The driven wheel of a mobile robot needs a hub between gearmotor and tyre. Measure along the axle from the wheel's middle plane, outward positive.

The gearmotor's output flange is 78 in diameter, and its face lies at -10. From it stands a pilot 40 in diameter and 11 long, with eight M5 threads on a 60 mm circle. The gearmotor's case begins at -24 and must not rub. The tyre is moulded onto the hub: 180 outside, 8 thick and 40 wide. A hub cap covers the outer side from 21 outward, and its stem reaches the pilot through the hub's middle.

Loads are 2.5 kN radially, 100 N m of peak torque and 0.35 kN sideways. Fitters change worn wheels on site, often after years, when the pilot has seized. 600 a year.

The tyre asks for a rim of 164 x 40, and the flange sits well inside it, so the hub is a rim with a web. I turn it from 6061-T6 in two chuckings. At this number a casting would still need the same seats turned.

The web is 12 thick and starts at -10, on the flange's face. Recesses of 132 on both sides leave a rim 16 thick, and the inner one lets the rim reach over the output flange. Their roots have 3 mm fillets. The bore is 40.04 for the pilot, with a small lead-in.

Eight M5 screws at about 6 kN each and a friction of 0.15 hold 216 N m on a 30 mm radius, so the torque passes by friction and not by the screws' shanks. Between them are two M6 threads: screws turned in there push a seized hub off its pilot.

The part in CadQuery (millimetres):

```python
"""Wheel hub."""

import cadquery as cq

WHEEL_R, WHEEL_W, WHEEL_Y, TREAD = 90, 40, 276, 8
ROCKER_Y = 210
DRIVE_FLANGE = 56
PILOT_D = 40
HUB_RECESS, HUB_WEB, HUB_CIRCLE = 132, 12, 30
CLEAR = {5: 5.5}  # ISO 273, medium

HUB_D = 2 * (WHEEL_R - TREAD)
HUB_SEAT = ROCKER_Y + DRIVE_FLANGE - WHEEL_Y
HUB_BORE, HUB_FILLET = PILOT_D + 0.04, 3

# rim and web
hub = (
    cq.Workplane("XY")
    .circle(HUB_D / 2)
    .extrude(WHEEL_W / 2, both=True)
    .faces(">Z")
    .workplane()
    .hole(HUB_RECESS, WHEEL_W / 2 - HUB_SEAT - HUB_WEB)
    .faces("<Z")
    .workplane()
    .hole(HUB_RECESS, WHEEL_W / 2 + HUB_SEAT)
)
hub = hub.faces("|Z").faces(">Z[1] or >Z[-2]").edges().fillet(HUB_FILLET)

# pilot bore, chamfered on the seat side
hub = hub.faces(">Z").workplane().hole(HUB_BORE)
hub = hub.faces("|Z").faces(">Z[1]").edges(cq.selectors.RadiusNthSelector(0)).chamfer(0.5)

# wheel screws
hub = hub.faces(">Z").workplane().polarArray(HUB_CIRCLE, 22.5, 360, 8).hole(CLEAR[5])

# M6: jacking screws
hub = hub.faces(">Z").workplane().pushPoints([(-HUB_CIRCLE, 0), (HUB_CIRCLE, 0)]).hole(6)

result = hub
```
